A turbocharged engine sends its compressed air through a cooler and takes it back. One pipe leads there on one side of the engine, another leads back on the other.

- From the mouth of the engine's spigot, the cooler's spigot lies 1,020 mm forward, 228 mm outward and 220 mm up. The other side is its mirror image. All spigots point along the engine.
- A hose of 100 mm bore joins the pipe at each end, with 40 mm between pipe and spigot and about 50 mm of hose on the pipe.
- A bead keeps each hose on against the air's push of 0.2 × π × 50² = 1,570 N. It is a ring of 2.5 mm aluminium wire, a part of its own, welded round the pipe 7 mm from the end.
- The hoses alone carry the pipe, and take up the engine's shaking.
- The air is at 2 bar, and hot on its way to the cooler. The engine's own passages are 84 mm wide or less.
- Two pipes a set, 400 a year.

The sideways and upward steps add up to one slanting step of √(228² + 220²) = 317 mm. So the pipe needs only two equal bends of 40° in one plane, and the same piece turned about its axis serves the other side.

It is bent from aluminium tube, 100 mm outside with a 3 mm wall. Nothing but the hoses holds it up: in aluminium it weighs about 2.5 kg, in steel it would be 7.4 kg. Alloy 5052 bends well and can be welded, which the beads that hold the hoses need.

- **Wall:** 2 bar stresses it to only 0.2 × 47 / 3 = 3 MPa. The thickness serves bending and welding.
- **Bore 94 mm:** wider than the engine's passages, so the pipe is not the throttle.
- **Bend radius 300 mm:** three diameters, gentle for the air and for the tube's wall.
- **Straight ends of 131 and 211 mm:** each hose sits on round, unbent tube.

The model, in FreeCAD:

```python
"""Charge pipe, without its bead rings.

The origin is the middle of the pipe's end at the engine, 40 mm forward of the spigot's mouth.
x runs forward, and z along the slanting step, outward and up.
"""

import math
import FreeCAD as App
import Part
from FreeCAD import Vector


def corner_arc(a, b, c, radius):
    """Start, crown and end of the arc that rounds the corner b."""
    u, v = (b - a).normalize(), (c - b).normalize()
    half = u.getAngle(v) / 2
    back = radius * math.tan(half)
    return b - u * back, b + (v - u).normalize() * (radius * (1 / math.cos(half) - 1)), b + v * back


def pipe(points, d, bore, radius):
    """A tube along straights between the points, with bends of one radius."""
    edges, start = [], points[0]
    for a, b, c in zip(points, points[1:], points[2:]):
        arc = corner_arc(a, b, c, radius)
        edges += [Part.makeLine(start, arc[0]), Part.Arc(*arc).toShape()]
        start = arc[-1]
    path = Part.Wire([*edges, Part.makeLine(start, points[-1])])
    outer, inner = [
        path.makePipeShell([Part.Wire(Part.makeCircle(size / 2, points[0], points[1] - points[0]))], True, False)
        for size in (d, bore)
    ]
    return outer.cut(inner)


CHARGE_D = 100
CHARGE_AT = (370, 500)
COOLER_SPIGOT = (598, 720)
CHARGE_PIPE_X = (780, 1720)
CHARGE_BENDS = (1020, 1400)
CHARGE_STEP = (COOLER_SPIGOT[0] - CHARGE_AT[0], COOLER_SPIGOT[1] - CHARGE_AT[1])
PIPE_WALL = 3
CHARGE_BEND = 300
CHARGE_RUN = [
    Vector(x - CHARGE_PIPE_X[0], 0, math.hypot(*CHARGE_STEP) * (k > 1))
    for k, x in enumerate((CHARGE_PIPE_X[0], *CHARGE_BENDS, CHARGE_PIPE_X[1]))
]

result = pipe(CHARGE_RUN, CHARGE_D, CHARGE_D - 2 * PIPE_WALL, CHARGE_BEND)
Part.show(result)
```
